A hose boom turns on this post, and the water for the robot runs down through it at 3 bar.

Heights are from the top of the beam that it stands on. The beam is 20 mm thick with a 24.1 mm hole; a 3 mm deck with a 24.5 mm hole lies under it, and the space below is free for fastening. The boom's underside is at 118 mm, on a 1.5 mm washer of 30 × 38 mm. Its two bushes, 25 mm bore, sit at 120 to 140 and 194 to 214 mm. A 5 mm lock pin crosses at 223 mm, 13.35 mm off the axis, and must hold the boom down at any angle.

G1/4 fittings with 9 mm stems screw in at the top, at 232 mm, and below. The hose pulls with 100 N at 311 mm. One per robot, 50 a year.

Purified water inside, rain outside and bushes that rub on the surface all point to stainless 316, which resists rust even where the bushes wear its surface. The mast is turned from bar and drilled 11.8 mm from both ends, the right size for the two G1/4 threads.

The lower part is 36 mm across and stands squarely on the beam. A 24 mm spigot goes through beam and deck, and an M24 × 1.5 thread on it takes the nut.

At 116.5 mm the mast steps down to a 24.94 mm journal. The pull's lever there is 194.5 mm, so 19.5 N m gives about 13 MPa. A 2.5 mm fillet eases the corner and just fits inside the washer's 30 mm bore.

The groove for the lock pin runs all the way round, so the boom turns endlessly. It is 6 mm wide and 21.5 mm across, which leaves the pin 0.1 mm from its floor.

The model, in build123d:

```python
"""Mast."""

from functools import cache
from build123d import *

G14 = 13.16
DECK_Z = 170
MAST_BEAM_T = 20
ROOT_Z = 308
MAST_Z, MAST_D, MAST_TOP, MAST_SPIGOT, MAST_BORE = DECK_Z + MAST_BEAM_T, 36, 422, (24, 38), 11.8
MAST_JOURNAL, MAST_FILLET, THRUST_WASHER = 25, 2.5, (30, 38, 1.5)
LINCH_Z = 413
LINCH_GROOVE = 21.5
LINCH_GROOVE_W = 6
UNDER = (Align.CENTER, Align.CENTER, Align.MAX)
X, Y, Z = Vector(1, 0, 0), Vector(0, 1, 0), Vector(0, 0, 1)
MIDDLE = [(0, 0)]


def face_at(origin, normal, x_dir=None):
    normal = Vector(normal)
    return Plane(origin, x_dir=x_dir or (Y if abs(normal.X) > 0.99 else X), z_dir=normal)


def half_section(outside, inside=None, start=0, edge=0.5):
    """Corners (r, z) of a round piece from its steps (diameter, up to z), outside and inside; every edge that stands out is chamfered."""
    def steps(rows):
        return [p for (d, z), z0 in zip(rows, [start, *(z for _, z in rows)]) for p in (Vector(d / 2, z0), Vector(d / 2, z))]
    corners, out = steps(outside) + steps(inside or [(0, outside[-1][1])])[::-1], []
    for a, b, c in zip(corners[-1:] + corners, corners, corners[1:] + corners[:1]):
        size = min(edge, 0.3 * (b - a).length, 0.3 * (c - b).length)
        out += [b + (a - b).normalized() * size, b + (c - b).normalized() * size] if b.X and size and (b - a).cross(c - b).Z > 0 else [b]
    return [(round(p.X, 3), round(p.Y, 3)) for p in out]


def outline(points, plane=Plane.XY, radius=0):
    with BuildSketch(plane) as sketch:
        with BuildLine():
            Polyline(*points, close=True)
        make_face()
        if radius:
            fillet(sketch.vertices(), radius)
    return sketch.sketch


def turn(section):
    revolve(outline(section, Plane.XZ), Axis.Z)


def drill(plane, spots, d, depth):
    with Locations(*[plane.location * Pos(*spot) for spot in spots]):
        Cylinder(d / 2, depth, align=UNDER, mode=Mode.SUBTRACT)


def ring_groove(d, z0, z1, outside):
    with BuildSketch(Plane.XY.offset(z0)) as sketch:
        Circle(outside / 2)
        Circle(d / 2, mode=Mode.SUBTRACT)
    extrude(sketch.sketch, z1 - z0, mode=Mode.SUBTRACT)


MAST_SHOULDER, MAST_GROOVE = ROOT_Z - THRUST_WASHER[2] - MAST_Z, [LINCH_Z - MAST_Z + s * LINCH_GROOVE_W / 2 for s in (-1, 1)]
MAST = half_section([(MAST_SPIGOT[0], 0), (MAST_D, MAST_SHOULDER), (MAST_JOURNAL - 0.06, MAST_TOP - MAST_Z)], [(MAST_BORE, MAST_TOP - MAST_Z)], start=-MAST_SPIGOT[1])


@cache
def make_mast():
    """Hollow spindle."""
    with BuildPart() as mast:
        turn(MAST)
        fillet([e for e in mast.edges().filter_by(GeomType.CIRCLE) if e.radius < MAST_JOURNAL / 2 and abs(e.arc_center.Z - MAST_SHOULDER) < 0.01], MAST_FILLET)
        ring_groove(LINCH_GROOVE, *MAST_GROOVE, MAST_D)
        drill(Plane.XY.offset(MAST_TOP - MAST_Z), MIDDLE, G14, 11)
        drill(face_at((0, 0, -MAST_SPIGOT[1]), -Z), MIDDLE, G14, 11)
    return mast.part


result = make_mast()
```
